Below the end windows of a model tram's saloon, a coloured band carries the side's colour round the corner to the doorway. This part is that band on one side of the doorway.

Measured out from the car's centreline and up from the top of a rail that crosses the wall:
- the doorway's edge is 16.5 mm out;
- the rail stands 2 mm proud of the wall, and begins 17.5 mm out;
- the side's own band ends flush with the wall. It is 2 mm thick, and its outer face is 50.3 mm out at the rail and 52 mm out at its top edge, 13 mm up;
- the window trim starts 21 mm up.

The raw end of the side's band must be hidden, and the rail must still stand out. It carries no load. 4,000 a year.

The job is to cover and to colour, so the part is a thin flat panel: 1 mm plywood, laser-cut and painted. At 1 mm it stays 1 mm behind the face of the 2 mm rail, which keeps its shadow line.

The lower edge sits on the rail, which sets the height and the level during gluing. The panel is 13 mm high, so its top continues the side band's upper edge round the corner.

Its outer edge slopes from 50.3 mm to 52 mm, matching the outer face of the side. It therefore covers the 2 mm end of the side's band without standing past it. The inner edge is 17.5 mm out, in line with the rail's end and 1 mm back from the doorway, so that a small error in gluing doesn't narrow the opening.

The part in OpenSCAD (millimetres):

```openscad
// Waist panel. Heights count from the ground, 53 mm below the top of the rail on which it sits.

$fn = 96;

THIN = 1;
PLY = 2;
HALF = 52;
WAIST_HALF = 48.3;
RAIL = 51;
WAIST = 66;
DOORWAY = 16.5;

// A flat panel, THIN thick about its plane.
rotate([90, 0, 0])
    linear_extrude(height = THIN, center = true)
        polygon([
            [DOORWAY + 1, RAIL + PLY],
            [WAIST_HALF + PLY, RAIL + PLY],
            [HALF, WAIST],
            [DOORWAY + 1, WAIST]
        ]);
```
